A throwing head of 0.45 kg must swing 16.6° each way, while 40.0 to 40.6 mm balls pass through the swing axis; the yoke joins head and column. Take the point where the vertical swing axis meets the barrel line as datum. The column has a window 61 mm high and 64 mm wide, with bearing faces about 60 mm apart above and below and holes for 4 mm pins. The head's sleeve hangs on a level axis 29 mm ahead, with 16 mm round pads, 50 mm across their faces, and a short stub on each, 51.6 mm across the stubs' ends; it tilts 20° each way, until it meets the yoke's front edge above or below. An M4 screw on the right squeezes a 1.5 mm rubber washer, stretched over the stub, between pad and yoke with 190 N, which holds the tilt, and a 5 mm shoulder turns on the left. The head's mass lies 85 mm ahead of the datum. A crank above, its underside at 27 mm, turns about a point 21 mm behind; its 4 mm pin has 6 mm of throw, reaches 3.4 mm down and pushes sideways with 67 N at a stall in mid swing, and more near the swing's ends. Indoors, 20,000 a year.

The ball needs the middle, so the yoke is a frame round it: 57.6 × 53.4 mm outside, with 2.8 mm walls that the draft thins to 2.3 mm under the screws' heads. Thin walls under a lasting squeeze call for glass-filled nylon, moulded.

Bosses above and below hold the two pins, and their faces leave about 0.5 mm of end float. In front, two cheeks taper to the tilt axis with 52.6 mm between them; lead-ins let the sleeve slip in, and the ribs' ends stop it where the holes line up.

A flat tail reaches back under the crank, slotted along the barrel for the pin. How it bears a stall near the swing's ends is to be tested.

Ribs inside guide the ball: two at the sides, one below, and five that form a hollow roof of 21.6 mm radius, which centres a ball that comes up from the column. The side and lower ribs begin with ramps, so the ball meets no step.

The model, in build123d:

```python
"""Yoke. A frame round the ball's way that swings in the column's window; the head tilts between its cheeks.
From the datum, Z runs ahead along the barrel, Y up, and X to the right as seen from the front."""

import math
from build123d import *

DRAFT = 0.6
SWING_Y, CRANK_Y, CRANK_THROW = -87, -66, 6
CRANK_PIN_D = 4
TAIL_HALF = 8
YOKE_HALF_W, YOKE_HALF_H, YOKE_WALL, YOKE_BACK, YOKE_FRONT = 28.8, 26.7, 2.8, 4, 23
YOKE_WAY, YOKE_RAMP, ROOF_R, ROOF_PITCH, ROOF_BACK = 22, 8, 21.6, 7, 11
TILT_REACH = 29
CHEEK_R = 8.7
PIVOT_D = 4
PIVOT_SEAT = 25
PIVOT_FACE = 29.7
CHEEK_IN = 26.3
CHEEK_OUT = 28.6
GRIP_D = 16
SHOULDER_D = 5
KNOB_M = 4


def lean(height, angle=DRAFT):
    """How far a drafted wall moves over that height."""
    return height * math.tan(math.radians(angle))


def polygon(points, inset=0):
    with BuildSketch() as sketch:
        Polygon(*points, align=None)
        if inset:
            offset(amount=-inset, kind=Kind.INTERSECTION)
    return sketch.sketch


def rectangle(x0, y0, x1, y1, radius=0):
    with BuildSketch() as sketch:
        with Locations(((x0 + x1) / 2, (y0 + y1) / 2)):
            Rectangle(abs(x1 - x0), abs(y1 - y0))
        if radius:
            fillet(sketch.vertices(), radius)
    return sketch.sketch


def prism(outline, z0, z1, draft=DRAFT, edge=0):
    """The outline at z0, drawn to z1 and narrowing by the draft; edge rounds the far end."""
    face = outline.faces()[0]
    with BuildPart() as solid:
        extrude(face if face.normal_at().Z > 0 else -face, amount=abs(z1 - z0), taper=draft)
        if edge:
            fillet(solid.faces().sort_by(Axis.Z)[-1].edges(), edge)
        if z1 < z0:
            mirror(about=Plane.XY, mode=Mode.REPLACE)
    return solid.part.moved(Location((0, 0, z0)))


def peg(at, diameter, z0, z1, draft=DRAFT, edge=0):
    """A round boss or core pin: that diameter at z0, narrowing toward z1."""
    height, foot = abs(z1 - z0), (Align.CENTER, Align.CENTER, Align.MIN)
    with BuildPart(Plane((at[0], at[1], z0), x_dir=(1, 0, 0), z_dir=(0, 0, z1 - z0))) as solid:
        if draft:
            Cone(diameter / 2, diameter / 2 - lean(height, draft), height, align=foot)
        else:
            Cylinder(diameter / 2, height, align=foot)
        if edge:
            fillet(solid.faces().sort_by(Axis.Z)[-1 if z1 > z0 else 0].edges(), edge)
    return solid.part


def passage(at, diameter, wide, narrow):
    """A drafted hole of that diameter at its narrow end."""
    return peg(at, diameter + 2 * lean(abs(narrow - wide)), wide, narrow)


def rod(start, end, diameter):
    way = Vector(end) - Vector(start)
    return Solid.make_cylinder(diameter / 2, way.length, Plane(start, z_dir=way))


def turned(profile):
    """A body of revolution about Z from (radius, z) corners."""
    with BuildPart() as solid:
        with BuildSketch(Plane.XZ):
            Polygon(*profile, align=None)
        revolve(axis=Axis.Z)
    return solid.part


def yoke_holes(side):
    """For the thumb screw (1) or the tilt screw's shoulder (-1), and for the swing pivot above (1) or below (-1)."""
    tilt = rod((side * (CHEEK_IN - 1), 0, TILT_REACH), (side * (CHEEK_OUT + 1), 0, TILT_REACH), (KNOB_M if side > 0 else SHOULDER_D) + 0.2)
    return tilt, rod((0, side * PIVOT_SEAT, 0), (0, side * (PIVOT_FACE + 1), 0), PIVOT_D - 0.04)


def yoke_ribs():
    """Ball guides at both sides and below; the side ones end as stops for the sleeve's pads, and so line up the tilt pivots."""
    plans = [*(rectangle(s * YOKE_WAY, -1, s * (YOKE_HALF_W - 1), 1) for s in (-1, 1)), rectangle(-1.2, -YOKE_WAY, 1.2, 1 - YOKE_HALF_H)]
    return [prism(plan, 0, end) for plan in plans for end in (TILT_REACH - GRIP_D / 2 - 0.4, -YOKE_BACK)]


def yoke_funnel():
    """Ramps the ribs' ends, on which the balls run up."""
    return turned([(0, -YOKE_BACK), (YOKE_HALF_W - YOKE_WALL - 0.4, -YOKE_BACK), (YOKE_WAY - 0.3, YOKE_RAMP + 1), (0, YOKE_RAMP + 1)])


def crank_slot():
    with BuildPart() as slot:
        with BuildSketch(Plane.XZ.offset(-YOKE_HALF_H - 0.5)):
            with Locations((0, SWING_Y - CRANK_Y)):
                SlotCenterToCenter(2 * CRANK_THROW + 1, CRANK_PIN_D + 0.2, rotation=90)
        extrude(amount=YOKE_WALL + 1)
    return slot.part


w, h, t, nose = YOKE_HALF_W, YOKE_HALF_H, YOKE_WALL, TILT_REACH + CHEEK_R + 1
corner = (YOKE_FRONT, h)
touch = math.degrees(math.atan2(h, YOKE_FRONT - TILT_REACH) - math.acos(CHEEK_R / math.hypot(h, YOKE_FRONT - TILT_REACH)))
with BuildPart() as cheeks:
    with BuildSketch(Plane.ZY):
        with BuildLine():
            tip = CenterArc((TILT_REACH, 0), CHEEK_R, -touch, 2 * touch)
            Polyline(tip @ 1, corner, (-40, h + 5), (-40, -h - 5), (YOKE_FRONT, -h), tip @ 0)
        make_face()
    extrude(amount=w + 1, both=True)
with BuildPart() as yoke:
    for end in (nose, -YOKE_BACK):
        grow = lean(abs(end))
        add(prism(rectangle(-w, -h, w, h, 1.5), 0, end))
        add(prism(rectangle(t - w - grow, t - h - grow, w - t + grow, h - t + grow), end, 0), mode=Mode.SUBTRACT)
    add(cheeks.part, mode=Mode.INTERSECT)
    add([guide - yoke_funnel() for guide in yoke_ribs()])
    for s in (-1, 1):
        # Flat seats for the screws' heads, a lead-in for the sleeve, and pivot bosses
        add(rod((s * (CHEEK_IN + 1), 0, TILT_REACH), (s * CHEEK_OUT, 0, TILT_REACH), 9.6))
        extrude(Plane.XZ * polygon([(s * CHEEK_IN, nose - 3), (s * (CHEEK_IN + 1.2), nose), (s * CHEEK_IN, nose)]), amount=CHEEK_R, both=True, mode=Mode.SUBTRACT)
        add(rod((0, s * (h - 1), 0), (0, s * PIVOT_FACE, 0), 2 * YOKE_BACK - 0.4))
    # The tail in which the crank pin runs
    add(prism(rectangle(-TAIL_HALF, h - t + 0.1, TAIL_HALF, h - 0.1), -1, SWING_Y - CRANK_Y - CRANK_THROW - 7))
    # Five ribs make a hollow roof that centres the rising ball; three of them reach back under the tail, to meet the ball as it leaves the column
    for x in range(-2 * ROOF_PITCH, 3 * ROOF_PITCH, ROOF_PITCH):
        for end in (YOKE_FRONT - 3, -ROOF_BACK if abs(x) < TAIL_HALF else -YOKE_BACK):
            add(prism(rectangle(x - 0.9, ROOF_R / 2, x + 0.9, h - 1), 0, end) - passage((0, 0), 2 * ROOF_R, end, 0))
    add([crank_slot(), *yoke_holes(1), *yoke_holes(-1)], mode=Mode.SUBTRACT)

result = yoke.part
```
